A motor plate slides on top of a belt case, and an M6 screw draws it outward to tighten the belt. I need the piece that this screw's head pulls against.

Datum: the case's flat end face, with z 0 at its top edge and y 0 at its middle. The face has two M6 threads at z −31 and −15. The tension screw runs square to the face at z 6 into the plate, whose end lies 12 mm behind the face. Belt pull with preload is 1.2 kN at most, and the setting must hold for two years.

Two motor cables run down past the face and leave y −17 to +15 free. A cable clamp begins below z −43, and a hood leaves 23 mm in front of the face. Sixty a year.

The screw's head presses this piece inward, against the case, so a flat strip is enough: the case's top edge supports it, and only the last 6 mm up to the screw bends. In 22 × 6 mm steel that gives 1,200 × 6 / (22 × 6² / 6) = 55 MPa, far below yield in S235.

It is laser-cut in one pass, outline and holes together, then blackened. It is 22 mm wide, which clears both cables, and 56 mm tall, from z −40 to 16, so it ends above the clamp. Three equal 6.6 mm holes take the two fixing screws and the tension screw. The corners are rounded to 3 mm because hands and cables pass close by.

The model, in CadQuery:

```python
"""Tension lug.

The origin is the middle of its top edge, on the side that lies against the case: x is the brief's y, y runs up and z outward.
The brief's z is y + 16. The heights 159 to 206 below count from a point 190 under the case's top edge.
"""

import cadquery as cq

CLEAR = {3: 3.4, 4: 4.5, 5: 5.5, 6: 6.6, 8: 9, 10: 11, 12: 13.5, 16: 17.5, 20: 22}  # ISO 273 medium
TENSION_LUG, LUG_SCREW_ZS, PULL_Z, LUG_TOP = (22, 56, 6), (159, 175), 196, 206  # a screw in this lug draws the plate out to tighten the belt, and keeps it there

lug = (
    cq.Workplane("XY")
    .box(*TENSION_LUG, centered=(True, True, False))
    .translate((0, -TENSION_LUG[1] / 2, 0))
    .edges("|Z")
    .fillet(3)
    .faces(">Z")
    .workplane(origin=(0, 0, 0))
    .pushPoints([(0, z - LUG_TOP) for z in (*LUG_SCREW_ZS, PULL_Z)])
    .hole(CLEAR[6])
)

result = lug
```
